This cap carries a lift motor's propeller, magnet ring and shaft, and must also blow cooling air out at its rim without admitting a 2.5 mm probe. From the airframe face (z = 0), the propeller sits at z = 66 on six M6 screws on a 50 mm circle; the shaft has a 23.04 mm seat and, from z = 62.5 to 65.8, a 37.8 mm flange with six M3 screws on 30 mm, offset 30°; a steel ring, 144.6 mm outside and 140 inside, with a 141 mm seat above z = 44.4, hangs below z = 51.5 on six radial M2 x 5 screws at z = 47.8, from 30°; 38 magnets 9 mm wide end at z = 43.4, between radii 68 and 69.95; and within them the fixed core, 135 mm in diameter, also ends at z = 43.4, while its windings reach z = 47.8 inside 133 mm diameter. Loads are 686 N along the axis and 51.2 N m at 3,640 rpm, in air down to -20 °C; 500 a year.

Light weight and many features from one axis suit 6061-T6 bar, turned, milled and anodised.

A 64 mm seat takes the propeller, with M6 threads 12 long. The shaft's flange drops into a 38 mm recess, so the propeller bears on the cap alone.

The fan is milled under a closed roof: 18 vanes, 2 thick, whose lower edges come down to z = 49.2, clear of the windings by 1.4. Two turned grooves 2.15 wide break into the passages and form the outlet, too narrow for the probe. The grooves part the rim from the roof, so the vanes carry it: 51.2 / 0.065 / 18 = 44 N each at peak torque.

The ring is shrunk on a 141.1 spigot. Of its 0.1 mm interference, 0.035 is left at -20 °C. Its six screws are a second hold.

Thirty-eight notches, 9.1 wide and 6 deep, leave lips that space the magnets and drive the cap. Small lead-ins guide each magnet home.

CAD program (CadQuery, mm):

```python
"""Rotor cap. The passages between the vanes break into two grooves round the rim, which are the fan's outlet."""

import math
import cadquery as cq

MOTOR_D, MOTOR_L = 144.6, 66
EDGE, LEAD_IN = 0.3, 0.5
SCREW_M = 3
SHEETS = 84
SHEET_T = 0.35
STACK_Z = 14
STACK_H = SHEETS * SHEET_T
STACK_TOP = STACK_Z + STACK_H
POLES = 38
MAGNET_W = 9
GLUE = 0.05
RING_BORE = 140
RING_TOP = 51.5
RING_SCREWS = 6
RING_M = 2
RING_SCREW_L = 5
RING_SCREW_Z = 47.8
PROP_SCREWS = 6
PROP_PCD = 50
PROP_M = 6
PROP_SEAT_D, PROP_SEAT_Z, PROP_SEAT_R, CAP_EDGE_Z = 64, 61, 1, 60
SPIGOT_D, SPIGOT_BORE = 141.1, 135  # the ring is shrunk on, and stays tight down to -40 C
LIP_D, LIP_BORE, LIP_H, LIP_LEAD_IN = 139.8, 136.4, 6, 0.4
VANES, VANE_T, VANE_Z, VANE_KNEE_D, FAN_D, FAN_R = 18, 2, 49.2, 110, 134, 3.25
OUTLET_D, OUTLET_W, OUTLET_RIB = 130, 2.15, 1  # stops the 2.5 mm probe of IP3X
CEILING_Z, HUB_D, HUB_Z, HUB_BORE = 58, 62, 54, 23
LIP_Z = STACK_TOP - LIP_H
SPIGOT_Z = STACK_TOP + 2 * LEAD_IN
NOTCH_W = MAGNET_W + 2 * GLUE
FLANGE_Z = 62.5
FLANGE_RECESS_D = 38
FLANGE_SCREWS, FLANGE_PCD, FLANGE_ANGLE = 6, 30, 30


def polar(r, angle):
    return r * math.cos(math.radians(angle)), r * math.sin(math.radians(angle))


def half_section(*corners):
    """Half of a turned section. A corner is (diameter, z), with a chamfer as third value, or a radius if that is negative."""
    points = [(d / 2, z) for d, z, *_ in corners]
    section = cq.Sketch().polygon(points + points[:1])
    for d, z, size in (corner for corner in corners if len(corner) == 3):
        section.reset().vertices(cq.selectors.NearestToPointSelector((d / 2, z, 0)))
        section = section.chamfer(size) if size > 0 else section.fillet(-size)
    return section.reset()


def sector(inner_d, outer_d, count, web, radius):
    """The rounded opening between two of count radial webs, the first of which lies along X."""
    pitch = 360 / count
    inner, outer = inner_d / 2, outer_d / 2
    inner_angle = math.degrees(math.asin(web / 2 / inner))
    outer_angle = math.degrees(math.asin(web / 2 / outer))
    a, b = polar(inner, inner_angle), polar(outer, outer_angle)
    c, d = polar(outer, pitch - outer_angle), polar(inner, pitch - inner_angle)
    return (
        cq.Sketch()
        .segment(a, b)
        .arc(b, polar(outer, pitch / 2), c)
        .segment(c, d)
        .arc(d, polar(inner, pitch / 2), a)
        .assemble()
        .reset()
        .vertices()
        .fillet(radius)
        .reset()
    )


def fan_passage():
    return sector(PROP_SEAT_D, FAN_D, VANES, VANE_T, FAN_R)


CAP_INSIDE = [(HUB_BORE, FLANGE_Z, LEAD_IN), (HUB_BORE, HUB_Z, EDGE), (HUB_D, HUB_Z), (VANE_KNEE_D, VANE_Z),
              (SPIGOT_BORE, VANE_Z), (SPIGOT_BORE, SPIGOT_Z + LEAD_IN), (LIP_BORE, SPIGOT_Z), (LIP_BORE, LIP_Z, EDGE)]
CAP_SPIGOT = [(LIP_D, LIP_Z, LEAD_IN), (LIP_D, SPIGOT_Z - LEAD_IN), (SPIGOT_D, SPIGOT_Z + LEAD_IN), (SPIGOT_D, RING_TOP), (MOTOR_D, RING_TOP, EDGE)]
OUTLET_FLOORS = [CEILING_Z - 2 * OUTLET_W - OUTLET_RIB, CEILING_Z - OUTLET_W]
CAP_OUTLET = [corner for z in OUTLET_FLOORS for corner in ((MOTOR_D, z), (OUTLET_D, z), (OUTLET_D, z + OUTLET_W), (MOTOR_D, z + OUTLET_W))]
CAP_TOP = [(MOTOR_D, CAP_EDGE_Z, LEAD_IN), (PROP_SEAT_D, PROP_SEAT_Z, -PROP_SEAT_R), (PROP_SEAT_D, MOTOR_L, LEAD_IN)]
CAP_RECESS = [(FLANGE_RECESS_D, MOTOR_L, EDGE), (FLANGE_RECESS_D, FLANGE_Z)]


def around(tool, count, start_angle=0):
    """Copies of a tool, turned about Z."""
    return cq.Workplane("XY").polarArray(0, start_angle, 360, count).eachpoint(lambda place: tool.val().moved(place))


lip_plane = cq.Workplane("XY", origin=(0, 0, LIP_Z))
passage = lip_plane.placeSketch(fan_passage()).extrude(CEILING_Z - LIP_Z)
notches = lip_plane.polarArray(RING_BORE / 2, 0, 360, POLES).rect(NOTCH_W, NOTCH_W).extrude(LIP_H)
notch_lead_ins = (
    lip_plane.polarArray(RING_BORE / 2, 0, 360, POLES)
    .rect(NOTCH_W, NOTCH_W + 2 * LIP_LEAD_IN)
    .extrude(LIP_LEAD_IN, taper=45)
)
ring_screw = (
    cq.Workplane("YZ", origin=(MOTOR_D / 2, 0, RING_SCREW_Z))
    .circle(RING_M / 2)
    .extrude(-(RING_SCREW_L + LEAD_IN))
)
prop_screws = cq.Workplane("XY").polarArray(PROP_PCD / 2, 0, 360, PROP_SCREWS).circle(PROP_M / 2).extrude(MOTOR_L)
flange_screws = (
    cq.Workplane("XY")
    .polarArray(FLANGE_PCD / 2, FLANGE_ANGLE, 360, FLANGE_SCREWS)
    .circle(SCREW_M / 2)
    .extrude(MOTOR_L)
)

cap = (
    cq.Workplane("XZ")
    .placeSketch(half_section(*CAP_INSIDE, *CAP_SPIGOT, *CAP_OUTLET, *CAP_TOP, *CAP_RECESS))
    .revolve(360, (0, 0, 0), (0, 1, 0))
    .cut(around(passage, VANES))
    .cut(notches)
    .cut(notch_lead_ins)
    .cut(around(ring_screw, RING_SCREWS, 180 / RING_SCREWS))
    .cut(prop_screws)
    .cut(flange_screws)
)

result = cap
```
